This is the fixed half of an electric contact on a robot tool; eight per changer, 8,000 a year. Zero is a shoulder inside a plastic block. Above it, a 2.4 mm hole runs 3.3 mm to the block's front face. Below it, a 1.3 mm hole, 0.8 mm long, opens into a cup 2 mm deep, where a thin wire is soldered on. The part is bonded in from the front. When the tool is coupled, a sprung plunger presses on it with 0.6 N. The plunger is 2 mm across, with a conical hollow 1.2 mm wide and 0.35 mm deep in its tip. The line carries 3 A at 50 V and must stay reliable over 500,000 couplings. Tools lie about uncovered between jobs, so nothing should stand out of the block.

With only 0.6 N behind it, the contact needs a small, clean and lasting touch. The tip is a 90° cone rounded to a 0.8 mm radius. It settles in the plunger's hollow and, when the two are in line, touches on a ring about 0.8 mm across. It can't centre the plunger, which has only 0.02 mm of play all round in its barrel: a pad bonded in 0.05 mm off centre touches on one side of the hollow.

The tip ends 3.3 mm above the shoulder, level with the block's face, where it is sheltered from knocks.

The body is 2.3 mm across and leaves 0.05 mm all round for epoxy. Its lower edge is chamfered by 0.3 mm and its flat base sits on the shoulder, which sets the height without a gauge. A 1 mm tail, 2.6 mm long, reaches 1.8 mm into the cup for soldering.

Free-cutting brass is turned complete in one chucking, then plated with gold over nickel, which does not tarnish and takes solder.

CAD program (build123d, mm):

```python
"""Contact pad."""

from math import sqrt
from build123d import *

LEAD_IN = 0.3
CONTACT_D = 2.3
CONTACT_TAIL_D = 1
CONTACT_TAIL_L = 2.6
PAD_H, PAD_TIP_R = 3.3, 0.8  # a 90 degree cone with a round tip
PAD_APEX = PAD_H + PAD_TIP_R * (sqrt(2) - 1)

r, blend = CONTACT_D / 2, PAD_TIP_R / sqrt(2)
with BuildPart() as pad:
    with BuildSketch(Plane.XZ):
        with BuildLine():
            Polyline((0, -CONTACT_TAIL_L), (CONTACT_TAIL_D / 2, -CONTACT_TAIL_L), (CONTACT_TAIL_D / 2, 0), (r - LEAD_IN, 0),
                     (r, LEAD_IN), (r, PAD_APEX - r), (blend, PAD_APEX - blend))
            TangentArc((blend, PAD_APEX - blend), (0, PAD_H), tangent=(-1, 1))
            Line((0, PAD_H), (0, -CONTACT_TAIL_L))
        make_face()
    revolve()

result = pad.part
```
